Design the bend that leads a robot's forearm off its elbow joint at a right angle. Take the joint's axis as z, with z = 0 at its seam. A gear flange of 91.99 mm enters from above, down to z = −5, with sixteen radial M4 threads at z = 6, the first at 11.25°. A turning skirt, 117 mm outside and 111 mm in bore, comes down to z = 0.8 around the connection. In the middle of the joint's range an index mark on it stands at 180°, and the bend needs a mark to match.

The forearm tube runs along x at z = −64, and its end face is at x = 76. It is 78 mm outside and bored to 73 mm for 21 mm of depth, with a 4 mm pin at x = 86 on its far side from the joint. Wires pass through the bend. It carries 50 N m in normal work and 150 N m in a stop; 200 are made a year.

The bend shrinks from the 117 mm barrel to the 78 mm tube while it turns by 90°, and it must be hollow for the wires. No tube or turned part does that, so it is sand-cast in A356 over a core, with walls of 4.5 mm. A throat at each end lets the core out. Both ends are then milled.

At the joint a collar of 110 mm, 12 mm high, takes the flange in a 92 mm bore. Countersunk screws close it on the flange, and their heads lie flush, since the skirt passes only 0.5 mm away.

At the other end a spigot of 72.9 mm, 20 mm long, is bonded into the tube, with 0.05 mm all round for the epoxy. The pin sets the angle while the glue cures. The spigot's 63 mm bore leaves a section modulus of 16 800 mm³, so 150 N m gives 9 MPa.

The part in build123d (millimetres):

```python
"""Elbow."""

import math
from dataclasses import dataclass
from functools import cache
from build123d import *

DOWN = (Align.CENTER, Align.CENTER, Align.MAX)
PITCH = {2: 0.4, 2.5: 0.45, 3: 0.5, 4: 0.7, 5: 0.8, 6: 1, 8: 1.25, 10: 1.5}
CLEAR = {2: 2.4, 2.5: 2.9, 3: 3.4, 4: 4.5, 5: 5.5, 6: 6.6, 8: 9, 10: 11}
SUNK_HEAD = 2.24  # ISO 10642, in diameters
LEAD_IN = 0.5


@dataclass(frozen=True)
class Encoder:
    """A magnetic ring with a master and a nonius track, and the chip that is built for its pole width."""
    chip: str
    body: float  # of the chip
    pole: float
    spacing: float  # of the tracks
    pairs: int

    master_r = property(lambda e: e.pole * e.pairs / math.pi)
    reader_r = property(lambda e: e.master_r - e.spacing / 2)
    outside = property(lambda e: round(2 * e.master_r + 3.5))
    inside = property(lambda e: round(2 * (e.master_r - e.spacing) - 3))


MU = Encoder("iC-MU", 5, 1.28, 3.6, 64)
MU200 = Encoder("iC-MU200", 7, 2, 4, 32)


@dataclass(frozen=True)
class JointSize:
    """One size of joint. z runs from the turning seam to the cap, x points to the side port."""
    name: str
    d: float  # barrel
    length: float
    centre: float  # seam to the port's axis
    port: float  # axis to the port's seam
    blend: float  # largest radius between barrel and port
    room: float  # bore behind the ledge
    spigot: tuple  # diameter, height; it stands inside the next housing's skirt
    socket: tuple  # diameter, depth behind the seam; it takes an output flange or a tube
    screw: float  # thread of the port, output and reducer screws
    screw_lengths: tuple  # of these three
    port_screws: int
    reducer: tuple  # diameter, length, bolt circle, screws
    spline: tuple  # circular spline: diameter, width, bolt circle, screws
    cup: float  # flexspline
    face: float  # the reducer's output face
    head_seat: float  # of the output screws
    plate: float  # seal plate
    seal: tuple  # shaft, outside, width
    front_seal: tuple  # the same, in the output flange
    o_rings: tuple  # bore and cord, in the face of the circular spline and in that of the flexspline
    bearing: tuple  # bore, outside, width
    tube_bearing: tuple  # the same, between rotor hub and encoder hub
    motor: tuple  # stator outside, stator bore, rotor bore, stack, end winding
    stack_z: float
    lead_slot: float
    casing: tuple  # diameter, flange, rear end
    ledge: tuple  # thickness, bolt circle, screws, thread, screw length
    shaft: tuple  # bore, wave generator seat, tail
    tube: tuple  # outside, bore
    encoders: tuple  # the motor's, under the board, and the output's, over it
    ring_nut: tuple  # thread, across, height
    post_circle: float
    bridge: float  # the angle between whose posts the cable bridge stands
    board: float
    cap_circle: float
    ring_bore: float

    reducer_end = property(lambda j: j.face + j.reducer[1])
    casing_z = property(lambda j: j.reducer_end + j.plate)
    ledge_z = property(lambda j: j.casing_z + j.casing[1])
    winding_end = property(lambda j: j.stack_z + j.motor[3] + j.motor[4])
    rear_bearing_z = property(lambda j: j.casing[2] - BEARING_LIP - WAVE_HEIGHT - j.bearing[2])
    front_bearing_z = property(lambda j: j.face - j.bearing[2])
    front_seal_z = property(lambda j: j.front_bearing_z - LEAD_IN - j.front_seal[2])
    boss_z = property(lambda j: -j.socket[1] - TUBE_BOSS)
    board_z = property(lambda j: j.casing[2] + BRAKE_LENGTH + STANDOFF)
    bridge_z = property(lambda j: j.board_z + BOARD_T + BRIDGE_POST)
    skirt = property(lambda j: j.spigot[0] + 1)
    plug = property(lambda j: j.socket[0] - PLUG_PLAY)
    throat = property(lambda j: j.socket[0] - 8)
    lead_r = property(lambda j: (j.motor[0] + j.motor[1]) / 4 - 0.5)
    hub = property(lambda j: j.tube_bearing[1] + 2 * HUB_WALL)
    ring_top = property(lambda j: j.board_z - READER_T - READER_GAPS[0])
    output_ring_z = property(lambda j: j.board_z + BOARD_T + READER_T + READER_GAPS[1])
    hub_top = property(lambda j: j.ring_top - MOTOR_RING[0] + MOTOR_RING[2])
    tube_end = property(lambda j: j.board_z + 2)
    collar = property(lambda j: j.tube[0] + 2 * COLLAR_WALL)


LARGE = JointSize("Large", d=117, length=132, centre=71, port=64, blend=22, room=109, spigot=(110, 12), socket=(92, 5), screw=4, screw_lengths=(14, 25, 35), port_screws=16,
                  reducer=(110, 34, 102, 12), spline=(85, 12, 77, 16), cup=63.6, face=11, head_seat=4, plate=3, seal=(30, 40, 5), front_seal=(25, 32, 4), o_rings=((66, 1.5), (90, 1.5)),
                  bearing=(25, 37, 7), tube_bearing=(25, 32, 4), motor=(76, 52, 38, 26, 5), stack_z=56, lead_slot=8, casing=(83, 11, 98), ledge=(7, 95, 8, 5, 16), shaft=(21, 28, 24),
                  tube=(19.5, 17), encoders=(MU, MU200), ring_nut=(22, 25, 3), post_circle=76, bridge=120, board=98, cap_circle=106, ring_bore=95)
PORT_LIP = 4
PLUG_PLAY = 0.01  # of a flange or tube in a port, H7/g6: the radial screws close the spigot on it, and friction carries the load
MARK_D, MARK_DEPTH, MARK_FROM_EDGE = 1.5, 0.6, 1.5
CORE_R = 2
BEARING_LIP = 1.1
WAVE_HEIGHT = 1.4
TUBE_BOSS = 1.5
BRAKE_LENGTH = 12
STANDOFF = 6
BOARD_T = 1.6
READER_T, READER_GAPS = 1, (0.4, 0.55)  # to the motor's ring and to the output's
HUB_WALL = 4
COLLAR_WALL = 2.5
MOTOR_RING = (4, 1.6, 0.8)
BRIDGE_POST = 8
FORE_TUBE_D = 78
FORE_SEAT = 73
FORE_SPIGOT = 20
FORE_THROAT = 63
ELBOW_END = 76
ELBOW_WALL, FORE_PIN = 4.5, (4, 6)


@dataclass(frozen=True)
class Holes:
    """A pattern of like holes. Each place lies in a hole's mouth, with z pointing out of the metal."""
    name: str
    at: list
    d: float
    depth: float
    tapped: bool = False
    through: bool = False
    reamed: bool = False
    counterbore: tuple = None
    countersink: float = 0
    fine: float = 0

    pitch = property(lambda h: h.fine or PITCH[h.d])
    drilled = property(lambda h: h.depth + 3 * h.pitch if h.tapped and not h.through else h.depth)
    seats = property(lambda h: [at * Pos(0, 0, -h.counterbore[1] if h.counterbore else 0) for at in h.at])


def drill(*patterns):
    for holes in patterns:
        with Locations(*holes.at):
            if holes.counterbore:
                CounterBoreHole(holes.d / 2, holes.counterbore[0] / 2, holes.counterbore[1], holes.depth)
            elif holes.countersink:
                with Locations((0, 0, LEAD_IN)):
                    CounterSinkHole(holes.d / 2, holes.countersink / 2 + LEAD_IN, holes.depth + LEAD_IN, 90)
            else:
                Hole(holes.d / 2, holes.depth)
            if holes.drilled > holes.depth:
                Hole((holes.d - holes.pitch) / 2, holes.drilled)


def bolt_circle(d, count, z, start=0, down=False):
    return [Rot(0, 0, start + k * 360 / count) * Pos(d / 2, 0, z) * Rot(180 * down, 0, 0) for k in range(count)]


def radial(d, count, z, start=0):
    return [at * Rot(0, 90, 0) for at in bolt_circle(d, count, z, start)]


def half_section(*corners):
    """The half section of a round piece from its corners (diameter, z), or (diameter, z, chamfer)."""
    spots, points = [Vector(c[0] / 2, c[1]) for c in corners], []
    for k, corner in enumerate(corners):
        sides = (spots[k - 1], spots[(k + 1) % len(spots)])
        points += [spots[k] + (side - spots[k]).normalized() * corner[2] for side in sides] if len(corner) > 2 else [spots[k]]
    with BuildSketch(Plane.XZ, mode=Mode.PRIVATE) as sketch:
        Polygon(*points, align=None)
    return sketch.sketch


def port_corners(j):
    """From the seam over the spigot and into the socket."""
    (spigot, height), (socket, depth) = j.spigot, j.socket
    return (spigot, 0), (spigot, height, LEAD_IN), (socket, height, LEAD_IN), (socket, -depth)


def port_holes(j, frame=Location()):
    places = [frame * at for at in radial(j.spigot[0], j.port_screws, j.spigot[1] / 2, 180 / j.port_screws)]
    return Holes("port screws", places, CLEAR[j.screw], (j.spigot[0] - j.socket[0]) / 2 + 1, through=True, countersink=SUNK_HEAD * j.screw)


def index_marks(d, z, start, count=1, frame=Location()):
    """Spots on both sides of a turning seam, by which an axis is set."""
    return Holes("index marks", [frame * at for at in radial(d, count, z, start)], MARK_D, MARK_DEPTH)


ELBOW_MARK = index_marks(LARGE.d, -MARK_FROM_EDGE, 180)
FORE_AXIS = Pos(ELBOW_END, 0, -LARGE.port) * Rot(0, 90, 0)


@cache
def elbow_body(wall=0):
    """The bend from the elbow's seam to the forearm tube, or what lies a wall inside it."""
    r, small = LARGE.d / 2, FORE_TUBE_D / 2
    with BuildPart() as body:
        for step in range(7):
            c, s = math.cos(step * math.pi / 12), math.sin(step * math.pi / 12)
            inner = Vector(ELBOW_END - (ELBOW_END - r) * c, 0, (small - LARGE.port) * s)
            outer = Vector(ELBOW_END - (ELBOW_END + r) * c, 0, -(small + LARGE.port) * s)
            across = inner - outer
            with BuildSketch(Plane((inner + outer) / 2, x_dir=across, z_dir=across.cross(Vector(0, 1, 0)))):
                Circle(across.length / 2 - wall)
        loft()
    return body.part


@cache
def elbow_room():
    """The cored inside, with a throat at each end."""
    lip = LARGE.socket[1] + PORT_LIP
    with BuildPart() as room:
        add(elbow_body(ELBOW_WALL))
        split(bisect_by=Plane.XY.offset(-lip), keep=Keep.BOTTOM)
        split(bisect_by=Plane.YZ.offset(ELBOW_END - ELBOW_WALL), keep=Keep.BOTTOM)
        fillet(room.faces().filter_by(GeomType.PLANE).edges(), CORE_R)
        Cylinder(LARGE.throat / 2, lip + 1, align=DOWN)
        with Locations(FORE_AXIS):
            Cylinder(FORE_THROAT / 2, ELBOW_WALL + 1, align=DOWN)
    return room.part


def fore_pin_hole(outside, frame):
    """A dowel clocks each bonded end of the forearm; it lies on the side away from the upper arm"""
    return Holes("clocking pin", [frame * at for at in radial(outside, 1, FORE_SPIGOT / 2)], FORE_PIN[0] - 0.02, FORE_PIN[1] + 1, through=True, reamed=True)


@cache
def make_elbow():
    j = LARGE
    with BuildPart() as spigot:
        revolve(half_section((FORE_THROAT, 0), (FORE_SEAT - 0.1, 0), (FORE_SEAT - 0.1, FORE_SPIGOT, LEAD_IN), (FORE_THROAT, FORE_SPIGOT)), Axis.Z)
    with BuildPart() as elbow:
        add(elbow_body())
        revolve(half_section((0, 0), *port_corners(j)[:2], (0, j.spigot[1])), Axis.Z)
        with Locations((0, 0, j.spigot[1] + 1)):
            CounterSinkHole(j.socket[0] / 2, j.socket[0] / 2 + LEAD_IN + 1, j.spigot[1] + j.socket[1] + 1, 90)
        add(elbow_room(), mode=Mode.SUBTRACT)
        with Locations(FORE_AXIS):
            add(spigot.part)
        drill(port_holes(j), fore_pin_hole(FORE_SEAT, FORE_AXIS), ELBOW_MARK)
    return elbow.part


result = make_elbow()
```
